- The load-bearing part of a boat's hatch, under a thin plastic lid. Two people carry the boat, and one of them lifts by this hatch.
- Datum: hatch centre; x athwart.
- Grip: two M6 screws at x ±66. Lift 300 N.
- Latches: M22 bodies with flats 20 mm apart, at x ±119. Their cams pull under a fixed collar at x ±156.5.
- Collar edge: 310 x 244 mm inside, 3 mm thick, 28 mm corners. A 10 mm wide sponge seal lies between it and this part, reaching 8 mm outside the collar's inner line.
- A stiffening rim, 306 x 240 mm outside and 3 mm thick, hangs below.
- Spray and salt; 30 wanted each year.

Lift has to run from grip to latches without bending the plastic lid, so both sit on one bar across the frame. Each grip screw carries 150 N, 90.5 mm inboard of the cam's pull: 13.6 N m. The bar is 50 mm wide and 4 mm thick. Less the 6.6 mm hole, its section modulus is 43.4 x 4²/6 = 116 mm³, giving 117 MPa. 6061-T6 yields near 276, and the welds to the rim lie away from that point.

Round the bar runs a ring 17 mm wide, 326 x 260 mm outside. It backs the full width of the seal and leaves metal above the rim. The two windows save weight, with 12 mm radii where the bar meets the ring.

Latch holes are 22.5 mm with flats 20.1 mm apart, which keep the latch bodies from turning. Everything is a flat outline, so it is laser-cut in one pass and anodised after welding.

The model, in CadQuery:

```python
"""Hatch frame. With its rim it carries gasket, latches and handle, so that the plastic lid only keeps the water off"""

import cadquery as cq

SIDES = (-1, 1)
CLEAR = {3: 3.4, 4: 4.5, 5: 5.5, 6: 6.6, 8: 9}  # clearance holes by thread
HATCH_OPENING = (310, 244)
OPENING_R = 28
HATCH_FRAME_T, HATCH_FRAME_LAP, HATCH_BAR_W = 4, (-9, 8), 50  # backs the gasket; its bar takes the handle's pull to the latches
LATCH_X = 119
LATCH_HOLE = 22.5
LATCH_FLATS = 20.1
HANDLE_PITCH = 132
HANDLE_HOLES = [(s * HANDLE_PITCH / 2, 0) for s in SIDES]


def lid_plate(opening, more=0.0):
    return (
        cq.Workplane("XY")
        .rect(opening[0] + 2 * more, opening[1] + 2 * more)
        .extrude(HATCH_FRAME_T)
        .edges("|Z")
        .fillet(OPENING_R + more)
    )


def latch_holes():
    centres = [(s * LATCH_X, 0) for s in SIDES]
    flats = cq.Workplane("XY").pushPoints(centres).rect(2 * LATCH_HOLE, LATCH_FLATS).extrude(HATCH_FRAME_T)
    return cq.Workplane("XY").pushPoints(centres).circle(LATCH_HOLE / 2).extrude(HATCH_FRAME_T).intersect(flats)


bar = cq.Workplane("XY").rect(HATCH_OPENING[0], HATCH_BAR_W).extrude(HATCH_FRAME_T)
windows = (
    lid_plate(HATCH_OPENING, HATCH_FRAME_LAP[0])
    .cut(bar)
    .edges("|Z")
    .edges(
        cq.selectors.BoxSelector(
            (-HATCH_OPENING[0], -HATCH_BAR_W, -1),
            (HATCH_OPENING[0], HATCH_BAR_W, HATCH_FRAME_T + 1),
        )
    )
    .fillet(12)
)
frame = (
    lid_plate(HATCH_OPENING, HATCH_FRAME_LAP[1])
    .cut(windows)
    .cut(latch_holes())
    .faces(">Z")
    .workplane(origin=(0, 0, 0))
    .pushPoints(HANDLE_HOLES)
    .hole(CLEAR[6])
)

result = frame
```
